The stern side of a ship model's heel pivot needs a support, two a year. Datum: the heel axis, and the end face of the cross that holds the pivot pin.

A stainless 6004 bearing, 20 x 42 x 12 mm, sits on the pin from 5.5 to 17.5 mm aft of that face. Its outer ring must be held both ways, because the front bearing floats. A flat retainer, 54 mm square with a 36 mm bore and M4 screws at ±21 mm, closes the aft side. The hull plate's top is 45 mm below the axis. Two M6 screws come up through it at ±20 mm, 9.5 mm aft of the face, and reach 12.5 mm above it.

Peak forces at the axis are 1.9 kN sideways or 960 N fore and aft. The pivot gets wet.

An upright block on a flat foot is enough here. It is milled from 6061 aluminium, which keeps weight off the model, and painted, with the bearing seat masked.

The block is 60 mm wide and 15 mm thick, and starts 2 mm aft of the cross. The 42 mm seat is bored 11.5 mm deep from the aft side, against a shoulder with a 36 mm opening. The bearing thus stands 0.5 mm proud, and the retainer clamps the ring and not the block. The top ends 28 mm above the axis, 7 mm over the ring, with rounded corners.

The foot has two M6 threads, 15 mm deep. Fore and aft, 960 N x 45 mm is 43 N m. Over half the foot's thickness, 7.5 mm, that pulls each screw with 2.9 kN, which 12.5 mm of thread in aluminium holds.

CAD program (CadQuery, mm):

```python
"""Rear pedestal. The origin is on the heel axis, in the middle of the block's thickness, 9.5 mm aft of the cross's end face; y points aft and z up."""

import cadquery as cq

PITCH = {3: 0.5, 4: 0.7, 5: 0.8, 6: 1, 8: 1.25, 10: 1.5, 12: 1.75}
TAP_DRILL = {3: 2.5, 4: 3.3, 5: 4.2, 6: 5, 8: 6.8, 10: 8.5, 12: 10.2}
LEAD_IN = 0.5
PIVOT_Z, DECK_Z = 225, 170
EAR_T = 15
EAR_DROP = 28
CROSS_W = 60
PIVOT_BEARING_D = 42
PIVOT_BEARING_W = 12
PIVOT_SHOULDER_D = 36
PIVOT_PROUD = 0.5
RETAINER_SCREW = 21
BASE_T = 10
BASE_TOP = DECK_Z + BASE_T - PIVOT_Z
REAR_SCREW_X = (-20, 20)


def tapped(body, d, depth):
    return body.cboreHole(TAP_DRILL[d], d, depth, depth=depth + 3 * PITCH[d])


def fixed_seat(body):
    """For the bearing that a retainer clamps on a shoulder."""
    return (
        body.faces(">Y")
        .workplane(origin=(0, 0, 0))
        .cboreHole(PIVOT_SHOULDER_D, PIVOT_BEARING_D, PIVOT_BEARING_W - PIVOT_PROUD)
        .faces(">Y")
        .edges(cq.selectors.RadiusNthSelector(-1))
        .chamfer(LEAD_IN)
        .faces(">Y")
        .workplane(origin=(0, 0, 0))
        .rarray(2 * RETAINER_SCREW, 2 * RETAINER_SCREW, 2, 2)
        .hole(4)
    )


pedestal = (
    cq.Workplane("XY", origin=(0, 0, BASE_TOP))
    .box(CROSS_W, EAR_T, EAR_DROP - BASE_TOP, centered=(True, True, False))
    .edges("|Y and >Z")
    .fillet(8)
)
pedestal = fixed_seat(pedestal)
pedestal = tapped(
    pedestal.faces("<Z").workplane(origin=(0, 0, 0)).pushPoints([(x, 0) for x in REAR_SCREW_X]),
    6,
    15,
)

result = pedestal
```
